In the wrist of a robot arm, a 15 mm shaft takes power from a mitre gear in the middle out to a belt pulley at the side. This sleeve carries the shaft on two 15 x 32 x 9 ball bearings; four sleeves are needed a year.

Distances run outward along the shaft from the point where the gears' axes meet. The housing has an 80 mm bore from 66 to 114 mm, then a recess 108.5 mm across up to 120 mm, with six M6 threads in its floor on a 96 mm circle. The gear's hub ends at 53 mm and the pulley begins at 122. The gear is up to 75 mm across and must go in from outside, already on its shaft. At peak it pushes 1,320 N sideways at 17 mm and 340 N outward, and the belt pulls 1,000 N at 136. Weight counts at the arm's end.

Shaft, gear and bearings can only enter from outside, so the sleeve has to be wider than the gear. Its 79.96 mm register fills the 80 mm bore, and the 75 mm gear passes through with it. Aluminium 6061 keeps it light.

The sleeve runs from 54 to 120 mm, which sets the bearings 52 mm apart. The gear then loads the inner one with 1,320 x 95.5 / 52 = 2.4 kN, to which the belt can add 0.5. A shorter sleeve would raise that.

A 3 mm lip at the outer end, with a 26 mm hole for the shaft, stops the outer bearing and takes the gear's thrust. The bearing bore is 31.99 mm, a light press.

Register and bearing bore are turned in one chucking, so the gear runs true to the housing. The 6 mm collar, 108 mm across, fills the recess and is drilled for the six screws.

CAD program (CadQuery, mm):

```python
"""Bearing sleeve. Z runs outward along the shaft; z = 0 lies 100 mm from the point where the gears' axes meet."""

import cadquery as cq

CLEAR = {2: 2.4, 2.5: 2.9, 3: 3.4, 4: 4.5, 5: 5.5, 6: 6.6, 8: 9, 10: 11, 12: 13.5, 16: 17.5, 24: 26}  # ISO 273, medium
BEARING = {"6002": (15, 32, 9), "6202": (15, 35, 11), "6006": (30, 55, 13), "6812": (60, 78, 10), "6816": (80, 100, 10)}  # bore, outside, width
SEAT_FIT = 0.01  # what a bearing's outer ring has over its bore: N7
SLIP = 0.04
LEAD_IN = 0.5

SLEEVE_D = 80
COLLAR_D = 108
COLLAR_HIGH = 6
CHEEK_FLOOR = 20

SLEEVE_IN = -46
SLEEVE_OUT = CHEEK_FLOOR
SLEEVE_LIP = 3

# Sleeve and collar
result = (
    cq.Workplane("XY", origin=(0, 0, SLEEVE_IN))
    .circle((SLEEVE_D - SLIP) / 2)
    .extrude(SLEEVE_OUT - COLLAR_HIGH - SLEEVE_IN)
    .faces(">Z")
    .workplane()
    .circle(COLLAR_D / 2)
    .extrude(COLLAR_HIGH)
)

# Bearing bore, with a lip at the outer end
result = (
    result.faces(">Z")
    .workplane()
    .hole(26)
    .faces("<Z")
    .workplane()
    .hole(BEARING["6002"][1] - SEAT_FIT, SLEEVE_OUT - SLEEVE_LIP - SLEEVE_IN)
)

# Lead-ins at the inner end, on the lip and on the collar
result = (
    result.faces("<Z")
    .edges()
    .chamfer(LEAD_IN)
    .edges(cq.selectors.RadiusNthSelector(0))
    .chamfer(LEAD_IN)
    .edges(cq.selectors.RadiusNthSelector(-1))
    .chamfer(LEAD_IN)
)

# Collar bolts
result = (
    result.faces(">Z")
    .workplane(origin=(0, 0, SLEEVE_OUT))
    .polarArray(96 / 2, 0, 360, 6)
    .hole(CLEAR[6], COLLAR_HIGH)
)
```
